This is one side of a motorised artificial thumb; a cover closes it at the middle plane. Together they form the gear case, the motor's room and the thumb's shape. "Along" means from the flexion axis toward the tip.

- Fork that carries the thumb: jaws 14.4 mm apart, astride the axis.
- Axle bush: 7 mm outside, with an 11 x 1 mm O-ring next to it on the inside. Wheel: 16.05 mm diameter.
- Worm axis: 10.55 mm from the flexion axis, on the side away from the pad; ball bearing 7 mm outside.
- Motor tube on that axis: collar with flats, 9.6 x 10 mm, from 7.7 to 9.7 mm along, neck 8.6 mm from 9.7 to 13 mm along, then 14 mm up to 44.3 mm. Six wires leave its end and return to the fork.
- Rubber boot: its cuff, 3.5 mm wide and about 23.5 mm inside, ends 33 mm along.
- Soft tip, 1.5 mm thick, from about 54 mm along; replaceable.
- Load: 22 N on the pad at 70 mm, 41 N in a blow.
- Room: 98 mm long, 28 mm wide for both sides.
- Grease inside, water outside; 200 a year.

A thumb's outside, a gear case and a wire channel in one piece would need a complex mould, and 200 a year doesn't suit one. It is sintered from PA12 powder. Sintered faces are too rough for bearings and seals, so the joint face and all the seats are milled, and the pores are sealed.

Splitting at the middle plane lets axle, worm and motor tube be laid in complete. The wall closes round the tube's neck, which locates the tube. A 2 mm dowel, tight in this half, sets the cover; three 1.6 mm tapping screws bite in 1.25 mm holes. Sealant closes the joint.

The gear case reaches 7 mm from the middle plane, so it clears each jaw by 0.2 mm. Where the cuff sits, the outside steps down to a tapered seat. Between 13 and 28 mm along, the wall on the tube's side away from the pad is thinnest at the joint face. Sintered PA12 wants about 0.8 mm, so the gap under the boot is only 0.2 mm, which leaves just that; a gap of 0.4 mm would leave 0.6 mm. The cover's designer is asked for the same gap.

A channel 2 mm deep in the joint face leads the wires from the tube's end back along the pad side. They leave through a slanting slot in this half. The slot's edge next to the dowel leaves a wall of 0.9 mm beside the dowel's blind hole; if it lay 1.5 mm farther from the tip, the hole would break into the slot by 0.4 mm.

Beyond the tip's seam the body shrinks by 1.5 mm to a core. A groove across it catches a rib in the tip, which stretches on without glue. The groove is 3 mm wide and centred on the core's face, which makes it 1.5 mm deep. Centred 1.1 mm farther out, it would be only 0.4 mm deep, too shallow to hold a soft tip safely. The cover's designer is asked for the same groove, and the tip's for a rib to match, 3 mm wide and 1.5 mm high.

CAD program (build123d, mm):

```python
"""Thumb body. The origin is on the flexion axis, which is y, in the middle plane; the tip points to -z, the pad to +x, and this half lies at +y."""

import math
from functools import cache
from build123d import *

ADD, CUT, KEEP = Mode.ADD, Mode.SUBTRACT, Mode.INTERSECT
FAR = 70  # past the thumb's side, measured from the middle plane
ANCHOR_DEEP = 4.1
SWIVEL_AT = (1, 20, 53.5)
THUMB_AXIS = (20.5, 10.5)  # flexion axis on the carrier
THUMB_SWING, THUMB_RISE = 5, 30
MODULE = 0.5
TEETH = 30
WORM_PITCH_D = 6
WORM_TIP = 6.8
HELIX = math.degrees(math.asin(MODULE / WORM_PITCH_D))
LEAD = math.pi * MODULE / math.cos(math.radians(HELIX))
WORM_D = WORM_PITCH_D + 2 * MODULE
WHEEL_PITCH_D = TEETH * LEAD / math.pi
WHEEL_D, WHEEL_Z, CENTRES = WHEEL_PITCH_D + 2 * MODULE, (-1.2, 2.8), 10.55
BEARING_D, BEARING_W, BEARING_Z = 7, 2, (4.3, -10.7)  # 683 ball bearings, whose outer rings float
THRUST_D = 8
THRUST_Z = -5.1
THRUST_PAD = (5.5, 1)
END_PLAY = 0.05
GLAND_D = (11, 12.7)
GLAND_Y = (4.3, 5.55)
TIGHT = 0.02
SNUG = 0.01
BUSH_D = 7
TUBE_D = 14
NECK_D = 8.6
COLLAR_FLATS = (9.6, 10)
TUBE_NOSE = -7.7
NECK_Z = -9.7
TUBE_TOP = -13
MOTOR_Z = -16.3
ENCODER = (9, 3)
MOTOR_L = {"finger": 35.5, "thumb": 25.5}
PLUG_L = 4.6
PLUG_FLANGE = 0.8
TUBE_END = {kind: MOTOR_Z - length + ENCODER[1] - PLUG_L - 0.1 for kind, length in MOTOR_L.items()}
HOUSING_HALF = 7
THUMB_R = 9.8
SCREW_SEAT = -4.3
DOWEL_HOLES, NECK_PLAY = {1: 1.97, -1: 2.02}, 0.03  # tight in the housing, a slip fit in the cover
SCREW_PLAY = (0.3, 0.6, 0.7)
THUMB_DOWEL = (-1, -10.6)
THUMB_SCREWS = [(-6.3, 8.3), (1.4, -26), (-11.5, -61)]
PIN_D = 2
TIP_T = 1.5
THUMB_ROWS = [(9, -7.5, 13, 8.2, 2.3), (16, -8.4, 15, 9.3, 2.3), (25, -8.9, 16.6, 12.2, 2.2), (33, -8.8, 15.3, 11.9, 2.2),
              (39, -9, 13.5, 11.2, 2.3), (45, -9.3, 11.2, 10.1, 2.3), (52, -9.9, 7.7, 9.2, 2.3), (57, -9.9, 6, 8.6, 2.3),
              (63, -8.1, 6.5, 8.2, 2.3), (70, -5.9, 5.4, 7.4, 2.3), (75, -4.9, 3.6, 5.9, 2.2), (78, -3.8, 1, 3.4, 2),
              (79, -2.2, -1.1, 0.9, 2)]
THUMB_SEAM = (53.7, -0.28)  # place on the motor's axis, slope
THUMB_WIREWAY = [(44, -2.2), (51, -2.2, 1), (51, 5, 3), (48, 8.3, 4), (43.5, 9.9, 4), (13, 9.9), (13, 5), (44, 5)]
BOOT_T = 1.2
BOOT_AT, BOOT_RISE, BOOT_L, BOOT_R, BOOT_ROOT = (22.5, 7.3), 24.3, 33, (16.1, 12.8), -4
CUFF_L = 3.5
FOLD_T, FOLD_GAP, FOLD_PROUD = 0.9, 1, 1.6  # wall of a fold, the gap between its walls, and the height of the boot's hollow ribs


def path(points, closed=True):
    """Lines through (u, v) or (u, v, corner radius)."""
    spots, corners = [Vector(*p[:2]) for p in points], []
    for k, (point, here) in enumerate(zip(points, spots)):
        if len(point) < 3:
            corners.append((here, None, here))
            continue
        back, on = (spots[k - 1] - here).normalized(), (spots[(k + 1) % len(spots)] - here).normalized()
        half = math.radians(back.get_angle(on)) / 2
        reach, sag = point[2] / math.tan(half), point[2] / math.sin(half) - point[2]
        corners.append((here + back * reach, here + (back + on).normalized() * sag, here + on * reach))
    edges = []
    for k, (start, middle, end) in enumerate(corners):
        if middle is not None:
            edges.append(Edge.make_three_point_arc(start, middle, end))
        following = corners[(k + 1) % len(corners)][0]
        if (closed or k < len(corners) - 1) and (following - end).length > 1e-6:
            edges.append(Edge.make_line(end, following))
    return Wire(edges)


def filled(wire):
    face = Face(wire)
    return face if face.normal_at().Z > 0 else -face


def outline(points):
    return filled(path(points))


def grown(face, by):
    return filled(face.outer_wire().offset_2d(by)) if by else face


def disc(d, at=(0, 0)):
    return Pos(*at) * Face(Wire.make_circle(d / 2))


def oblong(u0, u1, v0, v1, radius=0):
    return outline([(u, v, radius) if radius else (u, v) for u, v in ((u0, v0), (u1, v0), (u1, v1), (u0, v1))])


def tablet(w, h, radius=0, at=(0, 0)):
    return oblong(at[0] - w / 2, at[0] + w / 2, at[1] - h / 2, at[1] + h / 2, radius)


def wrap(circles):
    """The taut outline round circles (u, v, radius), given anticlockwise."""
    normals = []
    for a, b in zip(circles, circles[1:] + circles[:1]):
        normals.append(math.atan2(b[1] - a[1], b[0] - a[0]) - math.acos((a[2] - b[2]) / math.dist(a[:2], b[:2])))

    def rim(c, t):
        return Vector(c[0] + c[2] * math.cos(t), c[1] + c[2] * math.sin(t))

    edges = []
    for k, circle in enumerate(circles):
        start, end = normals[k - 1], normals[k]
        edges.append(Edge.make_three_point_arc(rim(circle, start), rim(circle, start + (end - start) % math.tau / 2), rim(circle, end)))
        edges.append(Edge.make_line(rim(circle, end), rim(circles[(k + 1) % len(circles)], end)))
    return filled(Wire(edges))


def pad(sketch, plane, start, end, mode=ADD):
    """Extrudes a sketch, or a list of them, between two heights over a plane."""
    faces = [plane.offset(start) * f for s in (sketch if isinstance(sketch, list) else [sketch]) for f in s.faces()]
    return extrude(faces, end - start, dir=plane.z_dir, mode=mode)


def along_x(sketch, start, end, mode=ADD):
    return pad(sketch, Plane.YZ, start, end, mode)


def along_y(sketch, start, end, mode=ADD):
    return pad(sketch, Plane.XZ, -end, -start, mode)


def along_z(sketch, start, end, mode=ADD):
    return pad(sketch, Plane.XY, start, end, mode)


def turned(profile, mode=ADD, at=Location()):
    """Revolves (diameter, z) or (diameter, z, corner radius) about z."""
    face = Plane.XZ * outline([(d / 2, *rest) for d, *rest in profile])
    return revolve(at * face, Axis.Z.located(at), mode=mode)


def section(z, x0, x1, y0, y1, widest, *fullness):
    """A closed curve at height z; fullness 2 is an ellipse and 6 nearly square, for each quarter."""
    points = []
    for k in (*range(11, 32), *range(11)):
        c, s, n = math.cos(k * math.tau / 32), math.sin(k * math.tau / 32), fullness[k // 8]
        r = (abs(c) ** n + abs(s) ** n) ** (-1 / n)
        points.append((widest + r * c * (x1 - widest if c > 0 else widest - x0), (y0 + y1 + r * s * (y1 - y0)) / 2, z))
    return Wire([Edge.make_spline(points, periodic=True, parameters=list(range(33)))])


def even(rows, count):
    """Rows at even steps, on curves that pass through the given ones and never overshoot them."""
    steps = [math.hypot(b[0] - a[0], max(abs(v - u) for u, v in zip(a[1:5], b[1:5]))) for a, b in zip(rows, rows[1:])]
    rates = [[(v - u) / h for u, v in zip(a, b)] for a, b, h in zip(rows, rows[1:], steps)]
    slopes = [rates[0], *([2 * p * q / (p + q) if p * q > 0 else 0 for p, q in zip(a, b)] for a, b in zip(rates, rates[1:])), rates[-1]]
    out = []
    for i in range(count):
        s, k = i * sum(steps) / (count - 1), 0
        while k < len(steps) - 1 and s > steps[k]:
            s, k = s - steps[k], k + 1
        t, h = s / steps[k], steps[k]
        out.append([(1 + 2 * t) * (1 - t) ** 2 * a + t * (1 - t) ** 2 * h * p + t * t * (3 - 2 * t) * b + t * t * (t - 1) * h * q
                    for a, b, p, q in zip(rows[k], rows[k + 1], slopes[k], slopes[k + 1])])
    return out


def lofted(rows, inset=0.0, count=16):
    """A smooth solid through rows, or the one that lies inset under its skin."""
    rows = [(z, x0 + inset, x1 - inset, y0 + inset, y1 - inset, *rest) for z, x0, x1, y0, y1, *rest in even(rows, count)]
    return Solid.make_loft([section(*r) for r in rows if r[2] - r[1] > 0.9 + max(inset, 0)])


def digit(rows, inset, count=16):
    return lofted([(z, x0, x1, -half, half, (x0 + x1) / 2, n, n, n, n) for z, x0, x1, half, n in rows], inset, count)


@cache
def thumb_skin(inset=0.0):
    return digit([(-s, t0 - CENTRES, t1 - CENTRES, *rest) for s, t0, t1, *rest in THUMB_ROWS], inset, 36)


def largest(part):
    solids = part.solids()
    return solids[0] if len(solids) == 1 else max(solids, key=lambda s: s.volume)


def gear_room():
    """Cuts the seats of wheel, clutch, seals, bushes, worm, bearings and the drive tube's neck."""
    gland, (lip, wall) = GLAND_D[1], GLAND_Y
    steps = [(WHEEL_D + 0.6, WHEEL_Z[1] + 0.4), (14.7, WHEEL_Z[1] + 0.4), (14.7, lip - 0.3), (gland + 0.6, lip - 0.3), (gland, lip), (gland, wall),
             (BUSH_D, wall), (BUSH_D, HOUSING_HALF + 1), (0, HOUSING_HALF + 1)]
    turned([*((d, -y) for d, y in steps[::-1]), *steps], CUT, Rot(-90, 0, 0))
    end, seat, room, race = WORM_TIP + END_PLAY + THRUST_PAD[1], BEARING_Z[0], WORM_D + 0.6, THRUST_D + 0.6
    run_out = seat + BEARING_W + 1.2
    turned([(0, run_out), (BEARING_D + SNUG, run_out, 1.2), (BEARING_D + SNUG, seat), (room, seat - 0.2), (room, THRUST_Z + 0.4), (race, THRUST_Z + 0.4),
            (race, TUBE_NOSE), (NECK_D + TIGHT, TUBE_NOSE), (NECK_D + TIGHT, TUBE_TOP - 3), (0, TUBE_TOP - 3)], CUT, Pos(-CENTRES, 0, 0))
    along_z(disc(THRUST_PAD[0] + 0.1, (-CENTRES, 0)), seat, end, CUT)
    along_z(grown(tablet(*COLLAR_FLATS, 0.4, (-CENTRES, 0)), 0.05), NECK_Z - NECK_PLAY, TUBE_NOSE, CUT)


def side_edges(part, half):
    return [e for e in part.edges() if abs(e.bounding_box().min.Y) > half - 0.01 and e.bounding_box().size.Y < 0.01]


def gear_case(neck):
    """Side view of a thumb gear case."""
    return wrap([(0, 0, THUMB_R), (*THUMB_SCREWS[0], 2.6), (-13.2, 6.4, 2.4), *neck])


CARRIER = Pos(SWIVEL_AT) * Rot(0, 0, THUMB_SWING)
THUMB = CARRIER * Pos(THUMB_AXIS[0], 0, THUMB_AXIS[1]) * Rot(0, -90 - THUMB_RISE, 0)
BOOT = CARRIER * Pos(BOOT_AT[0], 0, BOOT_AT[1]) * Rot(0, 90 - BOOT_RISE, 0) * Rot(0, 0, 90)


def thumb_view(points):
    return outline([(t - CENTRES, -s, *radius) for s, t, *radius in points])


def beyond_thumb_seam():
    s, slope = THUMB_SEAM
    return thumb_view([(s - 20 * slope, -20), (s + 20 * slope, 20), (100, 20), (100, -20)])


def boot_radius(along):
    return BOOT_R[0] + (BOOT_R[1] - BOOT_R[0]) * along / BOOT_L


def boot_rib(z, inset):
    """The profile of one hollow rib: its outside, or at an inset its inside."""
    half, high = (FOLD_GAP / 2, FOLD_PROUD - FOLD_T) if inset else (FOLD_GAP / 2 + FOLD_T, FOLD_PROUD)
    crest = 2 * (boot_radius(z) + high)
    return [(2 * (boot_radius(z - half) - inset), z - half), (crest, z - half, half - 0.1), (crest, z + half, half - 0.1),
            (2 * (boot_radius(z + half) - inset), z + half)]


def boot_cone(inset, end=BOOT_L, mode=ADD, at=BOOT, ribs=()):
    """The boot's cone with its round root."""
    root = boot_radius(BOOT_ROOT) - inset
    back = BOOT_ROOT - root
    folds = [point for z in ribs for point in boot_rib(z, inset)]
    return turned([(0, back), (2 * (boot_radius(back) - inset), back, root - 0.6), *folds, (2 * (boot_radius(end) - inset), end), (0, end)], mode, at)


@cache
def thumb_core():
    with BuildPart() as core:
        add(thumb_skin(TIP_T))
        along_y(disc(3, (4.5 - CENTRES, -58)), -12, 12, CUT)  # keys the tip; centred on the core's face
    return core.part


@cache
def thumb_body():
    in_boot = THUMB.inverse() * BOOT
    with BuildPart() as seat:
        turned([(0, -10), (60, -10), (60, BOOT_L), (0, BOOT_L)], at=in_boot)
        boot_cone(BOOT_T + 0.2, BOOT_L - CUFF_L, CUT, in_boot)  # leaves 0.8 of wall behind the motor tube
        turned([(0, BOOT_L - CUFF_L), *((2 * (boot_radius(z) - BOOT_T), z) for z in (BOOT_L - CUFF_L, BOOT_L)), (0, BOOT_L)], CUT, in_boot)
    with BuildPart() as creases:
        along_y([thumb_view([(s + 1.5, 3.5), (s + 2.2, 3.5), (s + 0.9, 18), (s, 18)]) for s in (38.5, 42.5, 46.5)], -15, 15)
        add(thumb_skin(0.3), mode=CUT)
    with BuildPart() as under_tip:
        along_y(beyond_thumb_seam(), -15, 15)
        add(thumb_core(), mode=CUT)
    with BuildPart() as case:
        along_y(gear_case([(-14, -10, 2.4), (0, -9.8, 3)]), -HOUSING_HALF, HOUSING_HALF)
        fillet(side_edges(case, HOUSING_HALF), 2)
    with BuildPart() as part:
        add(thumb_skin())
        for room in (seat, creases, under_tip):
            add(room.part, mode=CUT)
        add(case.part)
        gear_room()
        along_z(disc(TUBE_D + 0.1, (-CENTRES, 0)), TUBE_END["thumb"] - PLUG_FLANGE - 0.2, TUBE_TOP, CUT)
        along_y(thumb_view(THUMB_WIREWAY), -2, 2, CUT)
        # the wires' way out, clear of the dowel's hole
        along_x(outline([(0.5, -24), (0.5, -15.5), (8, -10.4), (15, -8.9), (15, -13), (2, -24)]), 6.9 - CENTRES, 10.9 - CENTRES, CUT)
    return part.part


whole = thumb_body()
side = 1
screws = THUMB_SCREWS
pin = THUMB_DOWEL

with BuildPart() as part:
    add(whole)
    along_y(tablet(200, 200), *sorted((0, side * FAR)), KEEP)
    if side < 0:
        along_y([disc(1.6 + play, p) for p, play in zip(screws, SCREW_PLAY)], -15, 15, CUT)
        along_y([disc(3 + play, p) for p, play in zip(screws, SCREW_PLAY)], -15, SCREW_SEAT, CUT)
    else:
        along_y([disc(1.25, p) for p in screws], -15, 15, CUT)
    for d, deep in ((DOWEL_HOLES[side], ANCHOR_DEEP), (PIN_D - 0.2, ANCHOR_DEEP + 0.6)):
        along_y(disc(d, pin), *sorted((0, side * deep)), CUT)

result = largest(part.part)
```
